Inside a writing desk are two little drawers for stamps and pens, and this is the front of one; 300 a year. The opening is 225 mm wide and 56 mm high. The drawer's sides are 6 mm thick and its floor is 3 mm thick, with its underside 5 mm above the drawer's lower edge. A turned knob goes in the middle. It has a 7 mm spigot 5 mm long, tapped M4, and is held by a screw from inside. The pull is light, a few newtons, but the front is seen whenever the desk is open.

For its looks the front is solid mahogany, varnished, and 9 mm thick is enough for so light a drawer. At 223 x 55 mm it has 1 mm each side and 1 mm in height, so it can swell a little without sticking.

Each end is rebated on the inside, 6 mm wide and half the thickness deep. The side tucks in behind a 4.5 mm lap, which hides its end and gives the glue two faces. It is a simple joint that the router cuts in one pass, where dovetails this small would cost time. A groove 3.2 mm high and 3 mm deep takes the floor. For the knob there is a 7.2 mm hole 5.5 mm deep, so the spigot doesn't bottom, and a 4.5 mm hole for the screw through the remaining 3.5 mm.

CAD program (OpenSCAD, mm):

```openscad
// Small drawer front.

$fn = 96;

FIT = 0.2;
CLEAR_4 = 4.5;
SPIGOT_D = 7;
KNOB_SPIGOT = 5;
THIN = 9;
DADO = 3;
BAY = 225;
SMALL_W = BAY - 2;
SMALL_H = 55;
SMALL_SIDE = 6;
SMALL_BOTTOM = 3;
SMALL_GROOVE_Z = 5;

knob = true;

eps = 0.01;

// A box centred on x, with its front on y = 0 and its foot on z = 0.
module box_on_front(size) {
    translate([-size[0] / 2, 0, 0])
        cube(size);
}

module front() {
    box_on_front([SMALL_W, THIN / 2, SMALL_H]);
}

module tongue() {
    box_on_front([SMALL_W - 2 * SMALL_SIDE, THIN, SMALL_H]);
}

module groove() {
    translate([0, THIN - DADO, SMALL_GROOVE_Z])
        box_on_front([SMALL_W, DADO + eps, SMALL_BOTTOM + FIT]);
}

// Screw hole with a counterbore for the knob's spigot, from the front face.
module knob_hole() {
    translate([0, -eps, SMALL_H / 2])
        rotate([-90, 0, 0]) {
            cylinder(d = CLEAR_4, h = THIN + 2 * eps);
            cylinder(d = SPIGOT_D + FIT, h = KNOB_SPIGOT + 0.5 + eps);
        }
}

difference() {
    union() {
        front();
        tongue();
    }
    groove();
    if (knob)
        knob_hole();
}
```
